Cables loop out of a robot's elbow joint and need a lid that a service engineer can take off.

- The joint's outer face is flat. Its opening is an egg: radius 47 about the elbow axis, radius 17 about a point 84 mm below, joined by tangents.
- Seven M3 threads in that face: on radius 53 about the axis at −10°, 55°, 125° and 190° from forward; at 34 mm to each side, 61 mm below the axis; and in the middle, 107 mm below.
- The cables need 10 mm of free depth beyond the face, over Ø79 about the axis.
- A 0.6 mm gasket is squeezed to 0.5 mm; coolant splash, IP54.
- It is knocked now and then by workpieces.
- 1,500 a year.

A lid that takes knocks and stays flat on a gasket wants a stiff rim, so it is an A356 gravity die casting, faced and drilled, with walls of 4 to 5.5 mm. At sharp inner corners the casting could tear as it cools, so a 2 mm radius rounds them, both at the roof and where the bosses meet the wall.

The outline follows the opening 13 mm outside it: radius 60 above, 30 below. That puts all seven screws within the lid. It stands 16.5 mm high and is 12.5 mm deep inside, which gives the cables their 10 mm. Where their loops still brush the lid as the elbow turns, a braid keeps the power wires from chafing. The outer wall leans 8° and the inner 12°, so both leave the die, and a 7 mm radius rounds the outer edge.

Each screw has an Ø11 boss that runs into the wall. The heads sit in deep counterbores with 5.5 mm of metal under them, so short screws do and nothing stands proud to catch. At the two side screws the counterbores thin the outer wall to 1.5 mm, just below the rounded edge.

CAD program (CadQuery, mm):

```python
"""Elbow cover. The elbow axis runs along y at x = 0, z = 560. The joint's face lies at y = -99, and the lid stands out from it toward -y; forward is +x, up is +z."""

import math
import cadquery as cq

ARM_LENGTH = 560
CLEARANCE = {2.5: 2.9, 3: 3.4, 4: 4.5, 5: 5.5, 6: 6.6, 8: 9, 10: 11}
SINK = {3: 7, 4: 9, 5: 10, 6: 11}
SEAM = 0.5


def polar(radius, angles, u=0, v=0):
    return [(u + radius * math.cos(math.radians(a)), v + radius * math.sin(math.radians(a))) for a in angles]


COVER_WALL = 4
ELBOW_CHEEK_FACE = -99
ELBOW_COVER_FACE = -116
CORNER_BLEND = 2  # in the casting's inner corners, which could tear as it cools
EGG = (60, 30, 84)  # the elbow cover: upper and lower radius, distance between their centres
ELBOW_COVER_SCREWS = polar(53, (-10, 55, 125, 190), 0, ARM_LENGTH) + [(34, 499), (-34, 499), (0, 453)]  # x, z
SCREW_SIZE, SCREW_GRIP = 3, 6


def screw_bosses(room, middle, d, height):
    """Takes the bosses of a cover out of its room: each is round, with draft, and runs into the wall, where its seam lies."""
    for x, z in ELBOW_COVER_SCREWS:
        place = cq.Plane(origin=(x, ELBOW_CHEEK_FACE + 5, z), xDir=(x, 0, z - middle), normal=(0, -1, 0))
        boss = cq.Solid.makeCone(d / 2, d / 2 + (height + 5) * math.tan(math.radians(2)), height + 5)
        room = room.cut(cq.Workplane(obj=boss.moved(place.location)))
    return room


def egg(y, inset=0):
    """The outline of the elbow cover."""
    upper, lower, apart = EGG[0] - inset, EGG[1] - inset, EGG[2]
    lean = math.degrees(math.asin((upper - lower) / apart))
    top = polar(upper, (-lean, 90, 180 + lean), 0, ARM_LENGTH)
    bottom = polar(lower, (180 + lean, 270, 360 - lean), 0, ARM_LENGTH - apart)
    return (
        cq.Workplane("XZ", origin=(0, y, 0))
        .moveTo(*top[0])
        .threePointArc(top[1], top[2])
        .lineTo(*bottom[0])
        .threePointArc(bottom[1], bottom[2])
        .close()
    )


def elbow_cover_body():
    rim = ELBOW_CHEEK_FACE - SEAM

    def beside_boss(edge):
        c = edge.Center()
        return ELBOW_COVER_FACE + 5 < c.y < rim and any(
            math.hypot(c.x - x, c.z - z) < 7 for x, z in ELBOW_COVER_SCREWS
        )

    room = egg(rim + 3, COVER_WALL).extrude(rim - ELBOW_COVER_FACE - 1, taper=12)
    room = screw_bosses(room, ARM_LENGTH - 30, 11, 15)
    room = room.faces("<Y").edges().add(room.edges().filter(beside_boss)).fillet(CORNER_BLEND)

    body = egg(rim).extrude(rim - ELBOW_COVER_FACE, taper=8).faces("<Y").edges().fillet(7)
    return body.cut(room)


def make_elbow_cover():
    seat = ELBOW_CHEEK_FACE - SCREW_GRIP
    return (
        elbow_cover_body()
        .copyWorkplane(cq.Workplane("XZ", origin=(0, ELBOW_COVER_FACE, 0)))
        .pushPoints(ELBOW_COVER_SCREWS)
        .cboreHole(CLEARANCE[SCREW_SIZE], SINK[SCREW_SIZE], seat - ELBOW_COVER_FACE)
    )


result = make_elbow_cover()
```
